On one face of a gantry tower, a tie between the legs must also give a foothold outside the right-hand leg, about 2.9 m above the ground. The tie fixes to the inner faces of the two legs, with one M12 bolt in each, 906 mm apart. The legs' plane leans 30° from the vertical. The right-hand leg covers the first 40 mm beyond its bolt; from there a boot needs at least 250 mm of free length. Reckon with a 100 kg person standing 190 mm outside the bolt. It is used in wet weather and mud. Five a year.

One straight bar can be both tie and foothold if it simply runs on past the leg. I use rolled 40 × 40 × 4 angle in S355, sawn to 1,274 mm. It ends 24 mm past the left bolt and 344 mm past the right one, which leaves 304 mm free outside the leg.

The flat leg is bolted to the tower. The other leg lies along the top edge, but it slopes with the tower and is not safe to stand on: it falls 30° toward the inside of the tower, so a boot would stay put only with a friction of tan 30° = 0.58, and smooth zinc in wet and mud gives less. So the free length carries a level tread of punched anti-slip plate in S235, 4 mm thick and 288 × 40 mm, where a boot needs 250 mm. Its 15 holes have rims raised by 2 mm, which grip the sole and let mud through.

The tread is welded to four 4 mm ribs that stand on the sloping leg. The outermost rises 20 mm above the tread to keep the boot from sliding off the end. The ribs are 96 mm apart: 1 kN spread between two of them makes at most 12 N m in the plate, or 150 MPa beside a hole, and S235 yields at 235 MPa. The tread's underside lies 4 mm above the bar's heel, so acid and zinc run out from under it in the galvanising baths.

The worst section is at the right-hand bolt, where the 13.5 mm hole weakens the flat leg. A load of 1 kN at 190 mm makes 190 N m there. As the tower leans, this bends the angle mostly about its weak axis, to some 180 MPa, about half the yield. Both bolt holes are drilled in a jig, 22 mm from the heel. The bar is galvanised after drilling and welding, so the holes and welds are covered too.

CAD program (FreeCAD, mm):

```python
"""Step rung right. x runs to the right from midway between the bolts, y down the slope from the bar's top edge, z into the tower."""

import FreeCAD as App
import Part
from FreeCAD import Vector
from math import cos, radians, sin

LEG_LEAN = 30
LEG_SPLAY = 8.5
LEG_SPREAD = 660
RUNG, RUNG_WALL, RUNG_GAUGE, RUNG_TAIL, RUNG_STEP_OUT = 40, 4, 22, 24, 320
RUNGS = tuple(615 + 785 * k for k in range(4))
TREAD_L, TREAD_W, TREAD_T, TREAD_GAP, TREAD_STOP = 288, 40, 4, 4, 20  # the gap is between its underside and the bar's heel
PUNCH, PUNCH_RIM = 10, 2  # the tread's holes, and the height of their rims
CLEAR = {3: 3.4, 4: 4.5, 5: 5.5, 6: 6.6, 8: 9, 10: 11, 12: 13.5, 14: 15.5, 16: 17.5}  # ISO 273 medium
Z = Vector(0, 0, 1)


def prism(points, start, length):
    """A polygon of (y, z) points, extruded along X from start."""
    corners = [Vector(start, y, z) for y, z in points]
    return Part.Face(Part.makePolygon(corners + corners[:1])).extrude(Vector(length, 0, 0))


def drill(part, points, along, d, depth):
    """Cuts through holes in the part."""
    return part.cut([Part.makeCylinder(d / 2, depth + 2.5, p - along * 2, along) for p in points])


def angle_bar(size, wall, start, end, bolts):
    """Rolled angle along X, its heel on the axis."""
    bar = prism([(0, 0), (size, 0), (size, wall), (wall, wall), (wall, size), (0, size)], start, end - start)
    return drill(bar, bolts, -Z, CLEAR[12], wall)


def leg_point(hand, along):
    return hand * (LEG_SPREAD - along * sin(radians(LEG_SPLAY))), -along * cos(radians(LEG_SPLAY))


def bolt_line(places, gauge, wall):
    return [Vector(x, gauge, wall) for x in places]


def rung_bar(k, left=0, right=0):
    half = leg_point(1, RUNGS[k])[0]
    return RUNG, RUNG_WALL, -round(half) - RUNG_TAIL - left, round(half) + RUNG_TAIL + right, bolt_line((-half, half), RUNG_GAUGE, RUNG_WALL)


STEP_RUNG_RIGHT = rung_bar(1, right=RUNG_STEP_OUT)


def level_point(across, up):
    """The y and z of a point that lies so far from the bar's heel, level into the tower and straight up."""
    c, s = cos(radians(LEG_LEAN)), sin(radians(LEG_LEAN))
    return -across * s - up * c, across * c - up * s


def make_step_rung_right():
    """With a level anti-slip tread on its free length; the outermost rib stands up past the tread to stop the boot."""
    bar, top = angle_bar(*STEP_RUNG_RIGHT), TREAD_GAP + TREAD_T
    start, up = STEP_RUNG_RIGHT[3] - TREAD_T - TREAD_L, Vector(0, *level_point(0, 1))
    # Two staggered rows of holes, clear of the ribs
    punches = [Vector(start + TREAD_T / 2 + k * TREAD_L / 18, *level_point(30 - 20 * (k % 2), top)) for k in range(1, 18) if k % 6]
    tread = prism(
        [level_point(0, TREAD_GAP), level_point(TREAD_W, TREAD_GAP), level_point(TREAD_W, top), level_point(0, top)],
        start,
        TREAD_L,
    )
    ribs = [
        prism([(0, 2), (0, RUNG - 2), level_point(TREAD_W - 2, high), level_point(2, high)], start + k * TREAD_L / 3, TREAD_T)
        for k, high in enumerate((TREAD_GAP, TREAD_GAP, TREAD_GAP, top + TREAD_STOP))
    ]
    rims = [Part.makeCone(PUNCH / 2 + 3, PUNCH / 2 + 1, PUNCH_RIM, p, up) for p in punches]
    rung = bar.multiFuse([tread] + ribs + rims).removeSplitter()
    return drill(rung, [p + up * PUNCH_RIM for p in punches], -up, PUNCH, TREAD_T + PUNCH_RIM)


result = make_step_rung_right()
Part.show(result)
```
